A basket's pull handle telescopes in two stages. This is the middle member, one on each side, 300,000 a year. Datum: its top end.

It slides in a sleeve with an opening of 17.6 x 11.6 mm. Inside it runs an 8 mm leg with 229 mm of travel. The length must also hold a top guide (24 mm), the leg's plug (29 above the leg's end, 28 below) and a foot piece that reaches 17 mm up. These mouldings will suit your bore.

Snap buttons, 4.8 mm across, need seats in both narrow sides 21 mm down, and in both wide sides 12 mm above the foot. A sprung wedge, 5.2 x 3 mm, catches in a wide side 75 and 304 mm down.

Worst load: 25 N square to the wide side, 247 mm above the top, with the tube held 231 mm below it. It should be light, and right for either hand. Wet, gritty floors.

The length adds up from what goes inside: 24 + 29 + 229 + 28 + 17 = 327 mm. The section is 17 x 11, which leaves 0.3 mm of play a side in the sleeve, with a wall of 1 mm and so a bore of 15 x 9 round the 8 mm leg.

At the sleeve the moment is 25 × 478 = 12,000 N·mm, which gives about 70 MPa. At the upper wedge hole the moment is smaller but so is the section, and the stress comes out the same. Aluminium 6063-T6 bears that at less than half its yield, and weighs a third of steel.

I saw it from one extruded section, drill it in a jig and anodise it black. Button holes are 5.3 mm and wedge holes 6.5. All go through both walls, so there is one part for left and right, and half a turn about its length changes nothing. It does have a top and a foot: upside down, neither the top guide nor the foot piece finds its seats.

CAD program (FreeCAD, mm):

```python
"""Tube. From its top end down; drilled through both walls, so that it fits either side."""

import FreeCAD as App
import Part
from FreeCAD import Vector

TUBE_W, TUBE_D, TUBE_R, TUBE_WALL, TUBE_L = 17, 11, 1.3, 1, 327
HOLE_D = 5.3
ARM_L = 20
DETENT_D = 6.5
BUSH_L = 24
BUSH_BUTTON = 21
SOCKET_L, SOCKET_FLOOR, PLUG_POST = 29, 2, 28
SPIGOT_L = 17
SLIDER_BUTTON = 12
BORE_W, BORE_D = TUBE_W - 2 * TUBE_WALL, TUBE_D - 2 * TUBE_WALL
LEG_END = SPIGOT_L + PLUG_POST - TUBE_L
STROKE = -BUSH_L - SOCKET_L - LEG_END  # of each stage
DETENTS = (0, STROKE)  # stowed and raised
PLUG_PIP = -SOCKET_FLOOR - ARM_L
TUBE_HOLES = ((SLIDER_BUTTON - TUBE_L, HOLE_D), *((LEG_END + PLUG_PIP + up, DETENT_D) for up in DETENTS))


def rounded_bar(w, d, r):
    bar = Part.makeBox(w, d, TUBE_L, Vector(-w / 2, -d / 2, -TUBE_L))
    upright = [e for e in bar.Edges if abs(e.tangentAt(e.FirstParameter).z) > 0.9]
    return bar.makeFillet(r, upright)


bore = rounded_bar(BORE_W, BORE_D, TUBE_R - TUBE_WALL)
tube = rounded_bar(TUBE_W, TUBE_D, TUBE_R).cut(bore)

for z, d in TUBE_HOLES:
    tube = tube.cut(Part.makeCylinder(d / 2, 2 * TUBE_D, Vector(0, -TUBE_D, z), Vector(0, 1, 0)))
tube = tube.cut(Part.makeCylinder(HOLE_D / 2, 2 * TUBE_W, Vector(-TUBE_W, 0, -BUSH_BUTTON), Vector(1, 0, 0)))

result = tube
Part.show(result)
```
